A laser scanner looks out of a robot's tail through a slot 320 mm wide and 24 mm high, and this part closes off the space between scanner and skin, so that fingers and splashes can't get into the chassis. From the scanner's upright axis, the skin's inner face is about 85 mm away on the centre line, curves forward to the sides and leans inward as it rises, by about 24°. The scanner's window narrows from 70 mm diameter, 15 mm below the slot's mid-height, to 60 mm, 14 mm above it, and must not be touched. Directly above the window the scanner's head flares out to 76 mm diameter within 2 mm of height; directly below, it steps out to 74 mm. Under the scanner sits a motor driver in an IP54 case. The part is fixed to the skin, carries no load and must not block the view through any of the slot; 200 are needed a year.

One end has to follow a skin that curves and leans, the other a cone. At 200 a year a mould for such a small, unloaded part is hard to justify, so it is printed in PA12.

It is a flat funnel with 2 mm walls. The inside is 24 mm high, the same as the slot, and widens from 100 mm at the scanner's axis to 320 mm only 45 mm further back. Its side walls therefore stay outside the view to the slot's ends.

The open rear edge is cut to the skin's inner shape less 0.1 mm for adhesive, so it bonds along its whole edge without a flange.

At the scanner a half-conical notch follows the window with 1 to 1.5 mm of air. That is too narrow for a finger, but not for water: drops that run down the window can still drip through, onto the motor driver, whose IP54 case stands them.

The part's top is level with the window's upper end, where the head flares out. A plain upper edge on the notch would clear that flare by only 0.3 mm, which a printed and glued part can easily use up; it could then rub on the scanner when it is pushed up from the tail. So this edge has a bevel 1 mm deep and 3 mm wide, and 1 mm of air there too. The bevel leaves 1 mm of the wall at the edge, which is enough for a part without load.

The part in CadQuery (millimetres):

```python
"""Rear bay. A funnel from the rear scanner's head to its slot: it keeps fingers and splashes out of the chassis.

x runs toward the tail and z up. The scanner's axis stands at x = 365, y = 0; the slot's mid-height is z = 158.
"""

import math
import cadquery as cq

WALL = 3
GREY_Y = 238
SKIRT = (1, 473, GREY_Y, 126, 540, 10, 15)
TAIL = (1, 422, GREY_Y, 108, 540, 12, 15)
BOND = 0.1
SKIRT_Z, WAIST_Z, SKIRT_BLEND = 114, 226, 8
TAB_T = 2
REAR_SCANNER_X = 365
SCAN_Z = 158
SCAN_SLOT = (320, 24)
REAR_BAY = ((REAR_SCANNER_X, 50), (410, SCAN_SLOT[0] / 2), (SKIRT[1], SCAN_SLOT[0] / 2))  # half the room that the rear scanner sweeps, in plan


def arcs(end, inset=0.0):
    """The three arcs of half an end, from its tip to its side: centre, radius, first and last angle of the normal."""
    way, tip, half, corner, side, first, last = end
    a, b = math.radians(first), math.radians(90 - last)
    crown = (half - corner * (math.sin(b) - math.sin(a)) - side * (1 - math.sin(b))) / math.sin(a)
    x, y, out = tip, 0, []
    for r, t0, t1 in ((crown, 0, first), (corner, first, 90 - last), (side, 90 - last, 90)):
        cx, cy = x - r * math.cos(math.radians(t0)), y - r * math.sin(math.radians(t0))
        out.append((way * cx, cy, r - inset, t0, t1))
        x, y = cx + r * math.cos(math.radians(t1)), cy + r * math.sin(math.radians(t1))
    return out


def point_at(end, angle, inset=0.0):
    """The point of an end whose normal lies at that angle from the tip; negative angles are on the -y side."""
    cx, cy, r, *_ = next(arc for arc in arcs(end, inset) if abs(angle) <= arc[4])
    t = math.radians(abs(angle))
    return cx + end[0] * r * math.cos(t), math.copysign(cy + r * math.sin(t), angle)


def plan(end, back, inset=0.0, z=0.0):
    """The outline of an end at height z, with straight sides back to x = back."""
    stops = [-90, end[6] - 90, -end[5], end[5], 90 - end[6], 90]
    outline = cq.Workplane("XY", origin=(0, 0, z)).moveTo(*point_at(end, -90, inset))
    for a, b in zip(stops, stops[1:]):
        outline = outline.threePointArc(point_at(end, (a + b) / 2, inset), point_at(end, b, inset))
    return outline.lineTo(back, end[2] - inset).lineTo(back, inset - end[2]).close().val()


def grey_shoulder(inset):
    """The rear body's shoulder, between the blends into the skirt and the upright tail."""
    ease = SKIRT_BLEND / (WAIST_Z - SKIRT_Z)

    def section(z, share):
        return plan(tuple(a + (b - a) * share for a, b in zip(SKIRT, TAIL)), -300, inset, z - inset / 4)

    return cq.Solid.makeLoft([section(SKIRT_Z + SKIRT_BLEND, ease), section(WAIST_Z - SKIRT_BLEND, 1 - ease)], True)


room = cq.Workplane("XY", origin=(0, 0, SCAN_Z)).polyline([(x, -y) for x, y in REAR_BAY] + list(REAR_BAY[::-1])).close()
axis = cq.Vector(0, 0, 1)

result = (
    room.offset2D(TAB_T, "arc")
    .extrude(SCAN_SLOT[1] / 2 + TAB_T, both=True)
    .cut(
        cq.Workplane("XY", origin=(0, 0, SCAN_Z))
        .polyline([(x, -y) for x, y in REAR_BAY] + list(REAR_BAY[::-1]))
        .close()
        .extrude(SCAN_SLOT[1] / 2, both=True)
    )
    .intersect(cq.Workplane(obj=grey_shoulder(WALL + BOND)))
    .cut(cq.Workplane(obj=cq.Solid.makeCone(36.5, 31, 30, cq.Vector(REAR_SCANNER_X, 0, SCAN_Z - 15), axis)))
    # a bevel, 1 deep and 3 wide, keeps the upper edge 1 mm off the head's flare
    .cut(cq.Workplane(obj=cq.Solid.makeCone(31.3, 37.1, 2, cq.Vector(REAR_SCANNER_X, 0, SCAN_Z + SCAN_SLOT[1] / 2 + TAB_T - 1), axis)))
)
```
